The rear end of a servo motor needs a lid over its encoder that a fitter can take off with the motor in place.

In mm; z runs rearward from the joint face, x across, y up.

- Joint: bearing shield, 96 square outside with corners relieved 18 x 18, and a bore Ø81, 3 deep. The lid needs only loose centring.
- Two M4 x 35 screws at (42.5, -24.5) and (-42.5, 24.5), driven from behind. Their threads start at z = -18 and are 11 deep.
- Room inside: encoder Ø53.2 to z = 14; its plug, 14 x 6 at (8, 17), to z = 24, with a 3.5 cable leaving upward.
- Outside limit: z = 32.
- Sealed to IP64 on a flat face, open within Ø82 and four side bays, 31.2 wide, reaching 43.1 from the axis.
- No load but handling; -15 °C to about 100 °C.
- Yearly need: 12,000.

A thin closed shell at this volume suits die casting. A380 is used, with walls of 3 mm at the back and the two sides, about 5.6 mm at top and bottom, and 1° of draft outside. Only the joint is machined: a rim is turned and a seal groove milled.

The lid is 32 mm deep at the middle of its arched back. Over the encoder's plug that leaves about 4 mm of room.

Behind the joint the body narrows to 71.6 mm, leaving an ear 10 mm thick on each side. The screws stand on these ears, outside the walls, so a driver reaches them straight from behind. Their seats are sunk to z = 7.5, which puts 9.5 mm of an M4 x 35 into its thread.

The rim is 80.9 mm across, 0.1 under its bore, because nothing inside depends on the lid's position. Outside it runs a groove 2 mm wide and 1.15 deep for a moulded seal. It passes inside both screws, so their holes need no seal.

CAD program (CadQuery, mm):

```python
"""End cover."""

import math
import cadquery as cq

FRAME = 96
SHOULDER = 30  # half width of a side, between two corner reliefs
RELIEF_R = 6
EDGE_R = 2.5
COVER_AT = 234
LENGTH = 266
COVER_L = LENGTH - COVER_AT
CORE_DRAFT = 1.3
PIN_DRAFT = 1.5
BLEND_R = 0.6  # in the castings' inside corners
STOCK = 0.7  # on faces that are machined
ROOM_R = 39  # the room inside is round at the corners and reaches out behind each side
BAY_REACH = 42.5
BAY_HALF = 15
BAY_R = 3
COVER_PILOT_D = 81
COVER_PLAY = 0.1
RIM_H = 2.6
LEAD_IN = 0.4
GROOVE_W = 2
GROOVE_DEPTH = 1.15
SEAL_OUT = 2.7  # from the room's wall to the middle of the groove
SHIELD_SPOT = (-24.5, 42.5)
COVER_SPOTS = [(42.5, -24.5), (-42.5, 24.5)]
CLEAR = {2.5: 2.9, 3: 3.4, 4: 4.5, 5: 5.5}  # clearance holes by thread
EAR_T = 10
COVER_HALF = 35.8
COVER_WALL = 3
COVER_DRAFT = 1
COVER_EDGE_R = 1.2
CROWN_R = 270
COVER_SEAT, COVER_SEAT_D = 7.5, 8


def slope(angle):
    return math.tan(math.radians(angle))


def polar(r, angle):
    return (r * math.cos(math.radians(angle)), r * math.sin(math.radians(angle)))


def turned(spot, angle):
    c, s = polar(1, angle)
    return (spot[0] * c - spot[1] * s, spot[0] * s + spot[1] * c)


def traced(quarter, z):
    """A closed wire at height z from four turns of a quarter, its points (x, y, reached by a tangent arc)."""
    flat = cq.Workplane("XY", origin=(0, 0, z)).moveTo(*turned(quarter[-1][:2], -90))
    for k in range(4):
        for x, y, arc in quarter:
            spot = turned((x, y), 90 * k)
            flat = flat.tangentArcPoint(spot, relative=False) if arc else flat.lineTo(*spot)
    return flat.close().val()


def body_outline(z=0, grow=0):
    """The square with relieved corners that all sections share."""
    side, shoulder = FRAME / 2 + grow, SHOULDER + grow
    return traced(
        [
            (side, SHOULDER - EDGE_R, False),
            (FRAME / 2 - EDGE_R, shoulder, True),
            (SHOULDER + RELIEF_R, shoulder, False),
            (shoulder, SHOULDER + RELIEF_R, True),
            (shoulder, FRAME / 2 - EDGE_R, False),
            (SHOULDER - EDGE_R, side, True),
        ],
        z,
    )


def room_outline(z=0, grow=0, root=BAY_R + 1):
    """The room in a casting: a circle with a bay behind each side."""
    half, reach = BAY_HALF + grow, BAY_REACH + grow
    root_y = BAY_HALF + root
    root_x = math.sqrt((ROOM_R + root) ** 2 - root_y**2)
    angle = math.degrees(math.atan2(root_y, root_x))
    return traced(
        [
            (BAY_REACH - BAY_R, -half, False),
            (reach, BAY_R - BAY_HALF, True),
            (reach, BAY_HALF - BAY_R, False),
            (BAY_REACH - BAY_R, half, True),
            (root_x, half, False),
            (*polar(ROOM_R + grow, angle), True),
            (*polar(ROOM_R + grow, 90 - angle), True),
            (half, root_x, True),
        ],
        z,
    )


def drafted(outline, z, amount, angle):
    """The outline drawn up from z by amount, its sides leaning in by angle."""
    ends = [outline(z), outline(z + amount, -amount * slope(angle))]
    return cq.Workplane(obj=cq.Solid.makeLoft(ends, True))


def spun(section):
    """A solid of revolution about z, from corners (radius, z)."""
    return cq.Workplane("XZ").polyline(section).close().revolve(360, (0, 0, 0), (0, 1, 0))


def core_pin(d, mouth, tip, angle=PIN_DRAFT):
    """A tapered core pin on the axis, d across at its mouth."""
    return spun([(0, mouth), (d / 2, mouth), (d / 2 - abs(tip - mouth) * slope(angle), tip), (0, tip)])


def across(section):
    """A bar along y, from corners (x, z)."""
    return cq.Workplane("XZ", origin=(0, FRAME, 0)).polyline(section).close().extrude(2 * FRAME)


def crown(under=0):
    """All that lies within the cover's arched back, or that far under it."""
    return cq.Workplane("YZ", origin=(-FRAME, 0, COVER_L - CROWN_R)).circle(CROWN_R - under).extrude(2 * FRAME)


def cast_end_cover():
    mouth, step = -STOCK - RIM_H, EAR_T - COVER_WALL

    # the room, narrower behind the ears
    low = COVER_HALF - COVER_WALL
    high = low - (COVER_L - step) * slope(CORE_DRAFT)
    narrow = across(
        [
            (-FRAME, mouth - 1),
            (FRAME, mouth - 1),
            (FRAME, step),
            (low, step),
            (high, COVER_L),
            (-high, COVER_L),
            (-low, step),
            (-FRAME, step),
        ]
    )
    hollow = (
        drafted(room_outline, mouth, COVER_L - mouth, CORE_DRAFT)
        .intersect(narrow, clean=False)
        .intersect(crown(COVER_WALL), clean=False)
    )

    cover = drafted(body_outline, -STOCK, COVER_L + 2 * STOCK, COVER_DRAFT)
    top = COVER_HALF - COVER_L * slope(COVER_DRAFT)
    for side in (-1, 1):
        corners = [(COVER_HALF, EAR_T), (FRAME, EAR_T), (FRAME, EAR_T + COVER_L), (top, EAR_T + COVER_L)]
        cover = cover.cut(across([(side * x, z) for x, z in corners]))
    cover = cover.intersect(crown()).faces(">Z").edges().fillet(COVER_EDGE_R)
    ear_roots = cq.selectors.BoxSelector(
        (-COVER_HALF - 0.1, -1, EAR_T - 0.1), (COVER_HALF + 0.1, 1, EAR_T + 0.1)
    )
    cover = cover.edges(ear_roots).fillet(BLEND_R)

    cover = cover.union(core_pin(COVER_PILOT_D + 2 * STOCK, -STOCK, mouth, 3)).cut(hollow, clean=False)
    for x, y in COVER_SPOTS:
        seat = (
            cq.Workplane(
                "XY",
                origin=(x + math.copysign(COVER_SEAT_D, x), y + math.copysign(COVER_SEAT_D, y), COVER_SEAT),
            )
            .rect(3 * COVER_SEAT_D, 3 * COVER_SEAT_D)
            .extrude(EAR_T - COVER_SEAT)
            .edges("|Z")
            .fillet(COVER_SEAT_D / 2)
        )
        cover = cover.cut(seat, clean=False)
        cover = cover.cut(core_pin(CLEAR[4], COVER_SEAT, -STOCK, -2).translate((x, y, 0)), clean=False)
    pin_tip = COVER_L - 2 * COVER_WALL - 1
    for u in (-1, 1):
        for v in (-1, 1):
            pin = core_pin(6, -STOCK, pin_tip).translate((u * SHIELD_SPOT[0], v * SHIELD_SPOT[1], 0))
            cover = cover.cut(pin, clean=False)
    for x, y in COVER_SPOTS:
        cover = cover.cut(core_pin(6, -STOCK, step).translate((x, -y, 0)), clean=False)

    # the sharp hollow edges: around the roof, up the room's corners and at the tips of the long pins
    roof = cover.faces(cq.selectors.NearestToPointSelector((0, 0, COVER_L - COVER_WALL - 1))).edges().vals()
    uprights = (
        cover.edges()
        .filter(lambda e: high < abs(e.Center().x) < low and EAR_T + 2 < e.Center().z < pin_tip - 1)
        .vals()
    )
    tips = cover.edges("%CIRCLE").filter(lambda e: abs(e.Center().z - pin_tip) < 0.01).vals()
    return cover.newObject([*roof, *uprights, *tips]).fillet(BLEND_R)


# what the lathe takes off the joint face, leaving the rim
rim_r = (COVER_PILOT_D - COVER_PLAY) / 2
rim_cut = spun(
    [
        (FRAME, 0),
        (rim_r, 0),
        (rim_r, LEAD_IN - RIM_H),
        (rim_r - LEAD_IN, -RIM_H),
        (rim_r - 4, -RIM_H),
        (rim_r - 4, -RIM_H - 2),
        (FRAME, -RIM_H - 2),
    ]
)

seal_groove = cq.Workplane(
    obj=cq.Solid.extrudeLinear(
        room_outline(grow=SEAL_OUT + GROOVE_W / 2),
        [room_outline(grow=SEAL_OUT - GROOVE_W / 2)],
        cq.Vector(0, 0, GROOVE_DEPTH),
    )
)

result = cast_end_cover().cut(rim_cut, clean=False).cut(seal_groove, clean=False)
```
